- Hollow shaft of a robot joint's motor: 3,000 rpm, 2.4 N m peak. A Ø17 tube passes through it.
- Along the axis, from the front end:
  - 0 to 7: ball bearing, bore 30
  - 8 to 17: wave generator, bore 35, with four M3 × 12 screws on Ø42.5 that enter from the front and reach 6 past it
  - 17.5 to 22.5: grease seal for Ø50
  - 29.5 to 53.5: bonded magnet rotor, bore 40, then a 3 mm clamp ring
  - 61.3 to 68.3: ball bearing, bore 30, inner ring Ø36 outside; it fixes the shaft both ways
  - 70.3 to 77.3: brake hub, bore 29 with flats 27 apart
  - 77.3 to 88.4: encoder ring, bore 29, one set screw
  - 79.4 to 83.4, inside: bearing, Ø23 outside, for the tube
- 6,000 a year.

The torque is small; the seats set the shape. Everything threads on from one end or the other, so I put the largest diameter between them: a Ø50 collar. Its front face takes the wave generator and its screws, its rim is the seal's track, and its back face stops the rotor. The wave generator blocks the front, so the seal has to come on over the collar's back edge. A 0.5 chamfer there would be too small: it would go down to Ø49 only, and the lip could fold or tear. So that edge has a smooth lead-in 4 long, down to Ø46.5, which still ends 3 short of the seal.

I turn it from 42CrMo4, which can be hardened under the seal, and grind the seats. The rotor's seat is Ø39.94, for 0.06 of glue. Behind it the shaft steps down to Ø35.4, so the rear bearing rests on a shoulder that stays inside its inner ring. A groove 0.8 wide takes a retaining ring on the other side.

Two milled flats, 27 apart, drive the brake and give the set screw a flat seat. The bore is 21.5, which clears the tube by 2.25. It opens to Ø23.03 for the last 9 mm for the tube's bearing, and leaves 2 of wall under the flats.

The part in build123d (millimetres):

```python
"""Large rotor shaft. Its front end lies at z = 23, since z is counted from the joint's seam; z runs toward the encoder ring."""

import math
from types import SimpleNamespace
from build123d import *

PITCH = {2: 0.4, 2.5: 0.45, 3: 0.5, 4: 0.7, 6: 1, 10: 0.75, 12: 1, 14: 1}  # ISO metric; fine from M10
BUTTON_HEAD = {2.5: (4.7, 1.4, 1.5), 3: (5.7, 1.65, 2), 4: (7.6, 2.2, 2.5)}  # ISO 7380: head, height, key
LEAD_IN = 0.5  # chamfer on bores and spigots
EDGE = 0.3  # broken edge
SEAL_LEAD_L, SEAL_LEAD_DROP = 4, 1.75  # smooth lead-in for the seal's lip, on the collar's back edge: length, and drop in radius
CLOSE = 0.01  # play of the pilots that centre the wave generator in its gear, H6/h5
SNUG = 0.03  # play of the rotor shaft's tail in its encoder ring, and of a thin bearing in its bonded seat
BOND = 0.06  # glue gap, on the diameter
BEARING_FIT = 0.005  # journals are k5
JOINT_SIZES = dict(
    name=("Large", "Small"),
    # housing
    barrel=(116, 78),
    port_d=(115.6, 77.6),
    cross=(72, 55),  # seam to the port's axis
    port=(65, 47),  # axis to the port's face
    length=(134, 98),  # seam to the cap
    blend=(5, 5),
    wall=(4, 3.7),
    port_wall=(5, 4.5),
    port_plate=(12, 9),
    skirt_bore=(111.6, 72.6),
    shelf_t=(7, 4),  # inner flange that carries the drive
    shelf_pcd=(100, 63),
    shelf_n=(12, 8),
    shelf_angle=(24, 12.5),
    shelf_dowel=(4, 3),  # lets the drive into its housing one way only
    shelf_dowel_hole=(4.5, 3.2),  # drilled down beside the skirt, by a drill stout enough for that reach
    shelf_dowel_depth=(4.5, 7),  # blind in the large housing, to keep that drill short
    shelf_dowel_pcd=(101, 63),  # in the middle of the gear plate's rim
    shelf_dowel_length=(16, 12),
    shelf_dowel_angle=(136, 159),
    shelf_screw=(20, 12),
    shelf_notch=(10, 8),  # two of them let the leads of motor and brake through as the drive slides in
    lead_angle=(98, 80),
    # cap
    cap_t=(3.5, 3),
    cap_rim=(10, 8),
    cap_edge=(2, 1.5),
    cap_pcd=(106, 69),
    cap_screw=(8, 6),
    cap_stop=(5.6, 4.6),  # pads round the screws set the gasket's squeeze
    cap_boss=(9, 7),
    cap_boss_h=(12, 10),
    # face between a joint and the next link
    m=(4, 3),  # main screws
    m_small=(3, 2.5),  # screws of cap, brake and board
    face_pcd=(102, 64),
    face_n=(12, 8),
    face_grip=(7, 5),  # thread that the screws take up
    pilot=(86, 48),
    dowel_angle=(90, 80),
    dowel_length=(10, 8),
    dowel_in=(5.5, 4.5),
    # output flange and cable tube
    flange_t=(6, 4.5),
    register=(2.2, 1.6),  # height of the spigot that centres the reducer
    seam_seal=((110, 113, 3), (70, 74, 2.5)),
    hub=(50, 29),
    tube=(17, 10),
    tube_bore=(14.5, 8.5),
    # hat-type strain wave reducer, sizes 25 and 14
    gear_size=(25, 14),
    gear_od=(110, 70),
    gear_l=(34, 23.5),
    ring_l=(22, 15.5),  # brim and outer race
    brim=(3.3, 2.5),
    brim_bore=(90, 54),
    race=(86, 52),  # rollers' circle
    teeth_d=(63.5, 35.6),
    spline_od=(85, 50),
    spline_pcd=(77, 44),
    spline_screw=(12, 8),
    cam_l=(9, 7),
    cam_bore=(35, 16.5),
    cam_pcd=(42.5, 21.4),
    cam_m=(3, 2),
    cam_screw=(12, 8),
    cord=(1, 0.8),  # O-rings that keep the grease in, and their bores
    brim_ring=(92, 56),
    spline_ring=(67, 37),
    # gear plate
    plate_t=(7.5, 5.5),
    recess=(4, 3),  # depth of its two recesses
    seal=((50, 62, 5), (26, 34, 4)),
    key_hole=(5, 3.4),  # one for each output screw, up to the cap, so that a joint comes off whole
    key_angle=(8, 35),
    tie_m=(3, 2),  # screws that tie the motor housing to the gear plate
    tie_screw=(12, 8),
    tie_free=(4, 2),  # their threads start so far down in the plate, which leaves them a length to stretch
    tie_angle=(16, 24),
    # frameless motor and its housing
    stator=(85, 50),
    stack=(20, 10),
    end_turn=(6, 4),
    stator_rim=(2.2, 1.6),
    rotor=(56, 30),
    rotor_bore=(40, 22),
    magnet_over=(2, 1.5),
    rotor_ring=(3, 2),
    motor_od=(92, 56),
    motor_flange_t=(4.5, 3.5),
    end_wall=(3.5, 3),  # between the ribs
    end_rib=(7, 6),
    bearing=((30, 42, 7, 36), (15, 24, 5, 17.9)),  # bore, outside, width, outside of the inner ring
    rear_bearing=((30, 42, 7, 36), (20, 27, 4, 22.6)),
    tube_bearing=((17, 23, 4, 19.6), (10, 15, 4, 12.4)),
    spring_t=(1.5, 1.2),  # as fitted; free, it is twice as high
    groove_w=(0.8, 0.6),  # of the retaining rings that fix the rear bearing
    groove_depth=(0.5, 0.4),
    ring_wall=(2, 1.4),
    shaft_bore=(21.5, 11),
    tail_bore=(21.5, 13.5),
    tail=(29, 19),
    flats=(27, 17.5),
    # brake, encoders and board
    brake_od=(80, 55),
    brake_l=(14, 11),
    brake_pcd=(72, 49),
    brake_screw=(20, 16),
    brake_hub=(36, 24),
    brake_hub_l=(7, 5),
    motor_ring=(56, 42),
    motor_ring_bore=(46, 34),
    output_ring=(35, 30),
    output_track=(13.48, 11.24),  # radius between its master and its nonius track
    pillar=(14, 14),
    pillar_af=(5.5, 5),
    board_d=(92, 61),
    board_hole=(13.5, 9),
    rim_plug=(43, 27.5),  # axis to the mouths of the plugs at the rim
    centre_plug=(18, 12),
    clip_r=(50.5, 32.5),  # axis to the wires that run down to the port
    wire_bend=(7.5, 5.5),
    bundle=(4.4, 3.9),  # over the six wires of the bus
    bus_wire=(2.2, 1.5),
    phase_wire=(1.8, 1.3),
    lead_hole=(7, 5),
    lead_bush=(5.8, 4.2),  # its bore
)
GASKET_SET = 0.65
TIE_SUNK = 0.3  # the tie screws' heads lie below the face that seats on the shelf
LAND = 1.5
TUBE_BEARING_SUNK = 5  # below the end of the rotor shaft, clear of the set screw
CAM_SCREWS = 4
SENSOR_GAP = 1.4
RING_T = 2
RING_HUB = 4.5
RING_LIP = 1
BUS_PLUG = SimpleNamespace(w=14, h=6, l=12, power=(-4.5, -1.2), signal=((2.2, 1.1), (2.2, -1.1), (4.4, 1.1), (4.4, -1.1)))
WRIST_PLUG = SimpleNamespace(w=8.5, h=6, l=10, power=(), signal=((-2.2, 1.1), (-2.2, -1.1), (0, 1.1), (0, -1.1), (2.2, 1.1), (2.2, -1.1)))


def joint(column):
    """One size of joint, with the levels of its stack from the seam to the board."""
    s = SimpleNamespace(**{key: pair[column] for key, pair in JOINT_SIZES.items()})
    s.room = s.barrel - 2 * s.wall
    s.face_angle = 180 / s.face_n
    s.centre_connector = WRIST_PLUG if column else BUS_PLUG
    s.face_screw = s.flange_t + s.ring_l + s.face_grip
    s.z_ring = s.flange_t + s.ring_l
    s.z_spline = s.flange_t + s.gear_l
    s.z_cam = s.z_spline - s.cam_l
    s.z_front = s.z_cam - 1 - s.bearing[2]  # front bearing
    s.z_spring = s.z_front - s.spring_t
    s.z_tube = s.flange_t / 2 + 1
    s.z_relief = s.z_spline + LEAD_IN  # under the gear plate's rim the output screws have room to back out
    s.z_floor = s.z_spline + s.plate_t
    s.z_plate = s.z_floor + s.recess
    s.z_shelf = s.z_plate + s.motor_flange_t
    s.tie_counterbore = s.tie_m + TIE_SUNK
    s.z_stack = s.z_floor + 1 + s.end_turn
    s.z_rotor = s.z_stack - s.magnet_over
    s.z_rotor_end = s.z_stack + s.stack + s.magnet_over
    s.z_leads = s.z_stack + s.stack + (s.end_turn + 1.5) / 2
    s.z_roof = s.z_stack + s.stack + s.end_turn + 1.5
    s.z_rear = s.z_roof + LAND + s.groove_w  # rear bearing
    s.z_lip = s.z_rear + s.rear_bearing[2]
    s.z_brake = s.z_lip + LAND
    s.z_hub = s.z_brake + 0.5
    s.z_pillar = s.z_brake + s.brake_l
    s.z_board = s.z_pillar + s.pillar
    s.z_rings = s.z_board - SENSOR_GAP
    s.z_ring_hub = s.z_rings - RING_T - RING_HUB
    s.z_tail = s.z_ring_hub - 0.5 - RING_LIP
    s.z_tube_bearing = s.z_tail - TUBE_BEARING_SUNK - s.tube_bearing[2]
    s.z_cap = s.length + GASKET_SET
    s.cap_seat = s.cap_t - BUTTON_HEAD[s.m_small][1] - 0.1
    return s


LARGE = joint(0)
DOWN = (Align.CENTER, Align.CENTER, Align.MAX)
FLIP = Rot(180, 0, 0)


def chamfered(corners):
    """Points (r, z) of a half section from its corners (r, z) or (r, z, chamfer)."""
    points = []
    for k, (r, z, *size) in enumerate(corners):
        for near in (corners[k - 1], corners[(k + 1) % len(corners)]) if size else ():
            share = size[0] / math.dist((r, z), near[:2])
            points.append((r + (near[0] - r) * share, z + (near[1] - z) * share))
        if not size:
            points.append((r, z))
    return points


def half_section(corners):
    return Plane.XZ * Face(Wire.make_polygon([(r, z, 0) for r, z in chamfered(corners)]))


def band(r0, r1, z0, z1):
    return half_section([(r0, z0), (r1, z0), (r1, z1), (r0, z1)])


def polar(r, angle):
    return r * math.cos(math.radians(angle)), r * math.sin(math.radians(angle))


def circle_of(pcd, count, start=0, z=0):
    """Places on a bolt circle."""
    return [Pos(*polar(pcd / 2, start + 360 * k / count), z) for k in range(count)]


def thread_depth(m, grip):
    return round(grip + 1.6 * PITCH[m], 1)


def drill_depth(m, grip):
    return round(grip + 3.2 * PITCH[m], 1)


def drill(places, d, depth):
    with Locations(*places):
        Cylinder(d / 2, depth, align=DOWN, mode=Mode.SUBTRACT)


def tap(places, m, grip):
    """Blind tapped holes for screws that go in by grip."""
    drill(places, m, thread_depth(m, grip))
    drill(places, m - PITCH[m], drill_depth(m, grip))


def journals(s):
    """Radii of the ground faces: front journal, seat of the wave generator, seal track, rear journal, tail."""
    return (s.bearing[0] + BEARING_FIT) / 2, (s.cam_bore - CLOSE / 2) / 2, s.seal[0] / 2, (s.rear_bearing[0] + BEARING_FIT) / 2, (s.tail - SNUG) / 2


def rotor_shaft_section(s):
    (front, cam, collar, rear, tail), seat, bore = journals(s), (s.rotor_bore - BOND) / 2, s.shaft_bore / 2
    z_step, abutment, housing = s.z_rotor_end + s.rotor_ring + LEAD_IN, s.rear_bearing[3] / 2 - 0.3, (s.tube_bearing[1] + SNUG) / 2
    shoulder = [(seat, z_step, LEAD_IN), (abutment, z_step), (abutment, s.z_rear)] if abutment < seat else [(seat, s.z_rear, EDGE)]
    hollow = [(s.tail_bore / 2, s.z_tube_bearing), (s.tail_bore / 2, s.z_spline), (bore, s.z_spline)] if s.tail_bore > s.shaft_bore else [(bore, s.z_tube_bearing)]
    return [(bore, s.z_front, EDGE), (front, s.z_front, LEAD_IN), (front, s.z_cam - 1), (cam, s.z_cam - 1, EDGE), (cam, s.z_spline), (collar, s.z_spline, EDGE),
            (collar, s.z_rotor - SEAL_LEAD_L), (collar - SEAL_LEAD_DROP, s.z_rotor), (seat, s.z_rotor), *shoulder, (rear, s.z_rear), (rear, s.z_hub), (tail, s.z_hub), (tail, s.z_tail, EDGE),
            (housing, s.z_tail, EDGE), (housing, s.z_tube_bearing), *hollow]


def shaft_groove(s):
    return s.rear_bearing[0] / 2 - s.groove_depth


def cam_holes(s, z):
    return circle_of(s.cam_pcd, CAM_SCREWS, 0, z)


def cam_grip(s):
    return s.cam_screw - s.cam_l + s.cam_m


L = LARGE
s = L

with BuildPart() as shaft:
    revolve(half_section(rotor_shaft_section(s)), Axis.Z)
    revolve(band(shaft_groove(s), s.rotor_bore, s.z_lip, s.z_lip + s.groove_w), Axis.Z, mode=Mode.SUBTRACT)
    with Locations(*[Rot(0, 0, a) * Pos(0, s.flats / 2, s.z_hub) for a in (0, 180)]):  # flats drive the brake's hub and the encoder ring
        Box(s.tail, s.tail, s.z_tail - s.z_hub, align=(Align.CENTER, Align.MIN, Align.MIN), mode=Mode.SUBTRACT)
    tap([p * FLIP for p in cam_holes(s, s.z_spline)], s.cam_m, cam_grip(s))

result = shaft.part
```
